- Lies on each end of a motor's stator pack and keeps the teeth of the outermost 0.5 mm sheets from spreading.
- Pack: 220 outside, 140 bore, 36 slots. Each slot is drop shaped: radius 3.3 centred 74.5 mm from the axis, widening to radius 4.4 at 87.5, with a 3 mm opening to the bore. Teeth are about 6.4 wide.
- Film liners 0.3 thick run through the slots and past the plate; its edges must not cut them.
- A rotor of 139.1 dia turns inside.
- The plate must enter a housing bore of 214. At one end of the pack, its face seats on the shoulder where that bore widens to 220.
- Room along the axis: 10 mm from the pack to the end winding.
- 2,000 a year.

The plate has to copy the tooth pattern but be much stiffer than a sheet. At 2 mm thick against 0.5, and 5.8 wide against 6.4, each finger is (2 / 0.5)³ × 5.8 / 6.4 = 58 times as stiff in bending as a sheet's tooth. DC01 sheet is enough, and 2,000 a year with 36 fine slots suits a laser better than a press tool. Tumbling takes off the burrs that would cut the film.

Every slot edge stands back 0.3 mm from the pack's, so the liner bears on the sheets and not on the plate. The bore is 141, which keeps the fingers 0.95 mm from the rotor. The outside is 208: it clears the 214 bore by 3 mm a side and leaves a 6 mm ledge on the pack. At one end the outer 3 mm of that ledge seats on the housing's shoulder, so the tack welds must stay within 2 mm of the plate's rim.

The model, in CadQuery:

```python
"""Finger plate. Keeps the teeth of the outermost sheets from flaring."""

from math import asin, cos, sin
import cadquery as cq

FINGER_T = 2
FINGER_D = 208
STATOR_BORE = 140
STATOR_SLOTS, STATOR_SLOT, SLOT_OPENING = 36, (74.5, 3.3, 87.5, 4.4), 3  # place and radius of each end of a slot


def slot_shape(slot, inset=0):
    """A drop-shaped slot along +x."""
    near, near_r, far, far_r = slot
    lean = asin((far_r - near_r) / (far - near))
    a, b = near_r - inset, far_r - inset
    p, q = (near - a * sin(lean), a * cos(lean)), (far - b * sin(lean), b * cos(lean))
    return (
        cq.Workplane("XY")
        .moveTo(*p)
        .lineTo(*q)
        .threePointArc((far + b, 0), (q[0], -q[1]))
        .lineTo(p[0], -p[1])
        .threePointArc((near - a, 0), p)
        .close()
    )


def stator_section(outside, bore, relief, thickness):
    opening = (
        cq.Workplane("XY")
        .center(STATOR_BORE / 2, 0)
        .rect(6, SLOT_OPENING + 2 * relief)
        .extrude(thickness)
    )
    slot = slot_shape(STATOR_SLOT, -relief).extrude(thickness).union(opening).val()
    section = cq.Workplane("XY").circle(outside / 2).circle(bore / 2).extrude(thickness)
    slots = (
        cq.Workplane("XY")
        .polarArray(0, 0, 360, STATOR_SLOTS)
        .eachpoint(lambda loc: slot.moved(loc))
    )
    return section.cut(slots)


plate = stator_section(FINGER_D, STATOR_BORE + 1, 0.3, FINGER_T)

result = plate
```
